We need the plate that closes the drive end of a rail cart's frame, under the deck. It covers the open ends of these members, which are all welded to its inner face. Distances are from the centreline and down from the deck's underside, and both sides are alike.

- Edge channel: outer face at 1,245 mm, 120 mm deep.
- Girder webs: outer faces at 594 and 910, down to 170.
- Two bearing seats, each a flat bar end: 529 to 659 and 845 to 975, from 170 to 185 down.
- Deck stringer: a channel, 120 mm deep, with its back at 230 and its flanges reaching out to 283.

The plate also holds up the deck's last 250 mm, which is 22 kN of spread load over 2,500 mm of width. Nothing may hang lower than 500 mm. Sixty a year.

The plate only has to be deep where something ends against it, so its lower edge follows the members. At the edge channels it is 120 mm deep. From there it slopes down to two ears, 210 mm deep between 580 and 975 mm from the centreline. The ears reach 25 mm below the outer seats, which leaves a ledge for the weld. On the inner side the edge slopes up again, but still passes below the inner seats. Between the ears the depth is 157 mm.

The middle is the weakest stretch. The deck's edge puts 22,000 / 2,500 = 8.8 N/mm on it, and over the 1,188 mm between girders that bends it by 1.6 kN m. At 15 × 157² / 6 = 61,600 mm³ this is 25 MPa. S235 of 15 mm is ample, and the whole outline is one laser cut.

CAD program (FreeCAD, mm):

```python
"""End plate. X = 0 is the cart's centreline; Y runs upward, and the deck's underside is at Y = 610."""

import FreeCAD as App
import Part
from FreeCAD import Vector

FLANGE_H = 25
DECK_W = 2500
DECK_H = 600
DECK_LIP = 5
PLATE = 15
DECK_Z = FLANGE_H + DECK_H
UNDER_Z = DECK_Z - PLATE
CHANNEL_H = 120
EDGE_X, EDGE_Z = DECK_W / 2 - DECK_LIP, UNDER_Z - CHANNEL_H
EAR_Z, EAR_X, NOTCH_Z, NOTCH_X, EAR_LAND = 400, (580, 975), 453, 425, 20


def outline(points):
    """A closed outline."""
    corners = [Vector(x, y, 0) for x, y in points]
    return Part.Face(Part.makePolygon(corners + corners[:1]))


def mirrored(points):
    """The whole of an outline that is symmetric about its Y axis."""
    return points + [(-x, y) for x, y in reversed(points)]


EAR = [(EAR_X[0], EAR_Z), (EAR_X[1], EAR_Z), (EDGE_X - EAR_LAND, EDGE_Z), (EDGE_X, EDGE_Z), (EDGE_X, UNDER_Z)]
shape = outline(mirrored([(NOTCH_X, NOTCH_Z), *EAR]))
thickness = PLATE

result = shape.translated(Vector(0, 0, -thickness / 2)).extrude(Vector(0, 0, thickness))
Part.show(result)
```
